- Holds the bolts of a gearmotor that hangs under a support channel in a washing machine.
- Datum: top face of the channel's 5 mm web, on the drive's axis.
- A bearing housing of 110 mm diameter stands on the web, centred on the axis, with a weld round its foot.
- The gearmotor's 10 mm flange lies under the web. It has four 11 mm holes on a 150 mm circle; the web's matching holes are 12 mm.
- M10 x 30 bolts with 2 mm washers come from below. A floor sheet welded 71 mm above the web shuts off all access from the top.
- Load: 60 N·m of drive torque and a 9 kg gearmotor.
- The threads must line up with the housing's bore, not with the web.
- Dry, but warm and damp.
- One per machine, 60 a year.

A nut above the web would be very hard to reach once the floor is in, and 5 mm of web is thin for an M10 thread. So the threads go into a 10 mm ring of 304 plate, welded on top of the channel. The bolts reach 30 - 2 - 10 - 5 = 13 mm past the web's top face, through the full 10 mm of thread.

The torque puts 60 / (4 x 0.075) = 200 N on each bolt, which is little. One ring instead of four loose blocks gives a single piece to place.

Its 120 mm bore leaves 5 mm round the housing for the weld, and its 190 mm outside leaves 20 mm beyond each bolt's centre. The blank is laser cut. The four holes are drilled and tapped after welding, from below, in a jig that centres in the housing, so weld distortion doesn't shift them.

The part in CadQuery (millimetres):

```python
"""Tapped ring."""

from math import sqrt
import cadquery as cq

SIDES = (-1, 1)  # left, right
BAR = 10
HOUSING = 110
GEAR_PCD = 150
GEAR_BOLTS = [(x * GEAR_PCD / sqrt(8), y * GEAR_PCD / sqrt(8)) for x in SIDES for y in SIDES]


def ring(bore, outside, high):
    return cq.Workplane("XY").circle(outside / 2).circle(bore / 2).extrude(high)


result = (
    ring(HOUSING + 10, GEAR_PCD + 40, BAR)
    .cut(cq.Workplane("XY").pushPoints(GEAR_BOLTS).circle(10 / 2).extrude(BAR))
)
```
